- Drives the starboard side of a small survey boat. Seen from astern it turns anticlockwise when going ahead; it also runs astern.
- Datum: the front face, on the motor's axis, z aft, in mm.
- Motor bell in front: 44 across, with a boss 12 across and 8 long. Three M3 threads on radius 10.5 at 0, 120 and 240 degrees; three 4 mm flushing holes midway between them, to be kept open.
- Duct round it: bore 72 at its aft end, z 20.
- Fixed tail cone behind, 31 across, from z 20.
- 7,200 rpm; torque 1.03 N m, 1.5 at peak; thrust up to about 70 N.
- Comes off aft, with the motor left in place.
- Fresh water, silt, some weed. 120 a year.

Twisted blades for 120 pieces a year do not pay for a mould, so I print this in PA12 powder, with the axis upright so that all three blades come out alike.

The diameter is 70 mm, which leaves 1 mm at the tips, and the pitch is 70. The hub tapers from 42 mm to 31 over 18 mm and so leads the flow from the bell to the tail cone. The helix is left-handed to suit the rotation.

At the root a blade is about 23 mm long and 3.3 thick, a section modulus of 25 mm3. Thrust and peak torque together put some 29 N on it, about 11 mm out: 29 x 11 / 25 = 13 MPa, well within nylon's strength.

The hub's bore is 12.3 mm and 9 deep, so it centres on the boss without bottoming. The screws sit in 6 mm pockets open aft, with 6 mm of nylon under their heads. The blades stand between the pockets. Three 4 mm holes continue the flushing path.

CAD program (build123d, mm):

```python
"""Starboard propeller."""

import math
from build123d import *

UP = (Align.CENTER, Align.CENTER, Align.MIN)
CLEAR = {3: 3.4, 4: 4.5, 5: 5.5, 6: 6.6}  # clearance holes
MOTOR_D = 44
BELL_FACE_Z = 50
BELL_Z1 = 58
BELL_BOSS_D = 12
FLUSH_HOLE = 4
PROP_D, PROP_PITCH, PROP_BLADES, PROP_L, PROP_TAIL_D, PROP_SCREW_R, PROP_SEAT = 70, 70, 3, 18, 31, 10.5, 6
BLADE = [(13, 18, 3.6), (20, 25, 3.2), (27, 32, 2.6), (36, 30, 1.8)]  # radius, chord, thickness


def polar(r, count, start=0):
    return [(r * math.cos(a), r * math.sin(a)) for a in (math.radians(start + 360 * k / count) for k in range(count))]


PROP_SCREWS = polar(PROP_SCREW_R, 3)
FLUSH_HOLES = polar(PROP_SCREW_R, 3, 60)


def rims(part, *circles):
    """The circular edges (diameter, z) about the z axis."""
    return [e for e in part.edges().filter_by(GeomType.CIRCLE) for d, z in circles if abs(e.radius - d / 2) < 1e-3 and (e.arc_center - Vector(0, 0, z)).length < 1e-3]


def make_port_propeller():
    with BuildPart() as blade:
        for r, chord, thickness in BLADE:
            with BuildSketch(Plane((r, 0, PROP_L / 2), (0, 1, 0), (1, 0, 0))):
                Ellipse(chord / 2, thickness / 2, rotation=math.degrees(math.atan(PROP_PITCH / (2 * math.pi * r))))
        loft()
        Cylinder(PROP_D / 2, PROP_L, align=UP, mode=Mode.INTERSECT)
    with BuildPart() as propeller:
        Cone(MOTOR_D / 2 - 1, PROP_TAIL_D / 2, PROP_L, align=UP)
        with PolarLocations(0, PROP_BLADES, 60):
            add(blade.part)
        Cylinder(BELL_BOSS_D / 2 + 0.15, BELL_Z1 - BELL_FACE_Z + 1, align=UP, mode=Mode.SUBTRACT)
        chamfer(rims(propeller, (BELL_BOSS_D + 0.3, 0)), 0.5)
        with Locations(*[(x, y, PROP_L) for x, y in PROP_SCREWS]):
            CounterBoreHole(CLEAR[3] / 2, 3, PROP_L - PROP_SEAT)
        with Locations(*FLUSH_HOLES):
            Hole(FLUSH_HOLE / 2)
    return propeller.part


with BuildPart() as propeller:
    add(make_port_propeller())
    mirror(about=Plane.XZ, mode=Mode.REPLACE)

result = propeller.part
```
